- Tube on the axis of a satellite's mirror telescope. It keeps light that hasn't met the mirrors off the detector.
- Heights from its foot, which stands in a socket 60.3 mm wide and 10 mm deep.
- Detector: 36 mm long, at -75 mm.
- The useful light comes down from a beam 72 mm wide at +530 mm and narrows to a point anywhere on the detector. None of it may be cut off.
- A hood round the upper mirror, 110 mm outside, has its mouth at +455 mm. Stray light comes in past its rim.
- The tube must stay in the hood's shadow, which is 66 mm wide at +280 mm.
- Launch vibration, then -40 to 70 °C; 30 a year.

Length is the real choice, and it has two limits. From one end of the detector, the line over the tube's far rim must hit the hood and not pass it. With a 58 mm bore that needs at least 266 mm. But the useful cone widens upward, and beyond 294 mm the tube would cut it. I take 280 mm, in the middle. There the light needs 57.1 mm of the 58.

The socket asks for a 60 mm outside, which also stays within the hood's shadow. That leaves 1 mm for the wall, and about 140 g in all.

So the part is a length of tube, sawn off square. It's painted matt black inside and out so that it doesn't scatter light, except on the end that's bonded in the socket.

CAD program (build123d, mm):

```python
"""Baffle."""

from build123d import *

TUBE_WALL = 1
BAFFLE_OUT = 60
BAFFLE_L = 280
LOW = (Align.CENTER, Align.CENTER, Align.MIN)


def peg(d, zs, spots=((0, 0),), mode=Mode.ADD):
    """Upright cylinders between two z."""
    with Locations(*[(x, y, min(zs)) for x, y in spots]):
        Cylinder(d / 2, abs(zs[1] - zs[0]), align=LOW, mode=mode)


inside = BAFFLE_OUT - 2 * TUBE_WALL
outside = BAFFLE_OUT
zs = (0, BAFFLE_L)

with BuildPart() as piece:
    peg(outside, zs)
    peg(inside, zs, mode=Mode.SUBTRACT)

result = piece.part
```
